Neodymium is brittle, and in a crawler's wheel the ring magnet's rim would meet every stone and weld bead. This part surrounds and shields it. The magnet is 66 mm outside and 22 mm long, and lies between two steel pole discs of 70 mm, whose edges next to the magnet are chamfered 0.5 mm. The discs must seat on the magnet and be the only things that touch the wall, also when the wheel runs along a pipe 305 mm in diameter, with its axle square to the pipe. The part must not draw flux from one disc to the other. It is wet and exposed to grit; 400 are needed a year.

The pipe decides the outside diameter. The discs bear on it 11.5 mm either side of the wheel's middle, where the pipe has dropped 11.5² / 305 = 0.43 mm. A band of 68.5 mm lies 0.75 mm inside the discs, so 0.32 mm stays free at the crown. At 69.2 mm it would touch.

The bore is 66.2 mm, with room for a film of adhesive on the magnet. That leaves a wall of 1.15 mm.

Stainless 304 is practically non-magnetic, so it doesn't short the poles, and it stands wet and knocks without a coating that could chip. The band is turned, tumbled and passivated. It is 21.9 mm long, 0.1 mm less than the magnet, so that the discs close on the magnet and not on the band.

The part in CadQuery (millimetres):

```python
"""Guard band."""

import cadquery as cq

WHEEL_W = 34
DISC_T = 6
MAGNET, BAND_D = (66, 44), 68.5  # ring magnet outside and bore


def tube(bore, d, length):
    return cq.Workplane("XY").circle(d / 2).circle(bore / 2).extrude(length)


band = tube(MAGNET[0] + 0.2, BAND_D, WHEEL_W - 2 * DISC_T - 0.1)

result = band
```
